An electric screwdriver must be held by its neck on a floating slide, and come out upward when one screw is loosened. We build 400 a year.

Take the screwdriver's axis as x 0, y 0, with y toward the slide. The neck is 32 in diameter and 13 long; above it the case widens to 39. A torque ring of 26 mm sits just below and must stay within reach of fingers. The slide's lower face is level with the neck's upper end, and has M4 threads at x ±21.5, y 32. Between them a nozzle carrier, x ±14 and y 27 to 37, moves up and down through the clamp's plane.

The tool reacts with 0.59 N m. In a crash the bit pushes the screwdriver up with 220 N, away from any shoulder.

Because the crash pushes the screwdriver out of its seat, friction alone must hold 220 N. A slit ring does that and marks the neck less than a set screw. I mill it from 6061, 12 thick to stay 1 clear of the torque ring, with outline, bore and a 3.5 mm slit in one setting.

The M4 pinch screw stands 27 from the axis. With 1 kN in it, and the ring hinging in the wall opposite, each half presses with about 2.2 kN. At a friction of 0.15 that holds up to 660 N, and the 37 N from the torque is small beside it.

A notch 30 wide at the back lets the nozzle carrier through with 1 at each side. It leaves two arms, 13 wide, up to the slide. At their screw holes, 220 N x 32 mm gives 17 MPa. A wall of 7.5 remains between bore and notch.

The part in FreeCAD (millimetres):

```python
"""Driver clamp. Z 0 lies 93 below the neck's upper end, where the clamp meets the slide."""

import math
import FreeCAD as App
import Part
from FreeCAD import Vector

DOWN = Vector(0, 0, -1)
FRONT = Vector(0, -1, 0)
CLEARANCE = {3: 3.4, 4: 4.5, 5: 5.5, 6: 6.6, 8: 9}
PITCH = {3: 0.5, 4: 0.7, 5: 0.8, 6: 1, 8: 1.25}

SLIDE_HALF = 28
SLIDE_Y = (27, 37)
SPRING_Y = 32
HOLDER_HALF = 14
CLAMP_Z, CLAMP_R, NECK_D, CLAMP_EAR, CLAMP_SLIT = (81, 93), 22, 32, 34, 3.5
HEIGHT = CLAMP_Z[1] - CLAMP_Z[0]

# points, way, size, length, grip
CLAMP_FIX = ([Vector(x, SPRING_Y, CLAMP_Z[1]) for x in (-21.5, 21.5)], DOWN, 4, 20, 12)
PINCH_FIX = ([Vector(27, CLAMP_SLIT / 2, sum(CLAMP_Z) / 2)], FRONT, 4, 20, 10 + CLAMP_SLIT / 2)


def rods(points, way, d, length):
    return [Part.makeCylinder(d / 2, length, p, way) for p in points]


def tapped(fixing):
    """The joint's tapped holes: blind and three pitches past the screw's tip."""
    points, way, size, length, grip = fixing
    depth = math.ceil(length - grip + 3 * PITCH[size])
    return rods(points, way * -1, size, depth)


def cleared(fixing):
    """The joint's clearance holes."""
    points, way, size, length, grip = fixing
    return rods(points, way, CLEARANCE[size], grip)


def corners(shape, points):
    """The upright edges that stand on the given points."""
    return [e for e in shape.Edges
            if any(math.hypot(e.CenterOfMass.x - x, e.CenterOfMass.y - y) < 0.01 for x, y in points)]


outline = [(-SLIDE_HALF, SLIDE_Y[1]), (-SLIDE_HALF, -6), (-12, -CLAMP_R), (10, -CLAMP_R), (CLAMP_R, -10),
           (CLAMP_EAR, -10), (CLAMP_EAR, 10), (SLIDE_HALF, 16), (SLIDE_HALF, SLIDE_Y[1])]
wire = Part.makePolygon([Vector(x, y, CLAMP_Z[0]) for x, y in outline + outline[:1]])
clamp = Part.Face(wire).extrude(Vector(0, 0, HEIGHT))
clamp = clamp.makeFillet(12, corners(clamp, [(-SLIDE_HALF, -6), (-12, -CLAMP_R), (10, -CLAMP_R)]))
clamp = clamp.makeFillet(3.5, corners(clamp, [(CLAMP_R, -10), (SLIDE_HALF, 16)]))

holder_half, holder_y = HOLDER_HALF + 1, SLIDE_Y[0] - 3.5
holder = Part.makeBox(2 * holder_half, 50 - holder_y, HEIGHT, Vector(-holder_half, holder_y, CLAMP_Z[0]))
holder = holder.makeFillet(3.5, corners(holder, [(-holder_half, holder_y), (holder_half, holder_y)]))
neck = Part.makeCylinder(NECK_D / 2, HEIGHT, Vector(0, 0, CLAMP_Z[0]))
slit = Part.makeBox(CLAMP_EAR, CLAMP_SLIT, HEIGHT, Vector(0, -CLAMP_SLIT / 2, CLAMP_Z[0]))

for tool in [holder, neck, slit] + cleared(CLAMP_FIX) + cleared(PINCH_FIX) + tapped(PINCH_FIX):
    clamp = clamp.cut(tool)

result = clamp
Part.show(result)
```
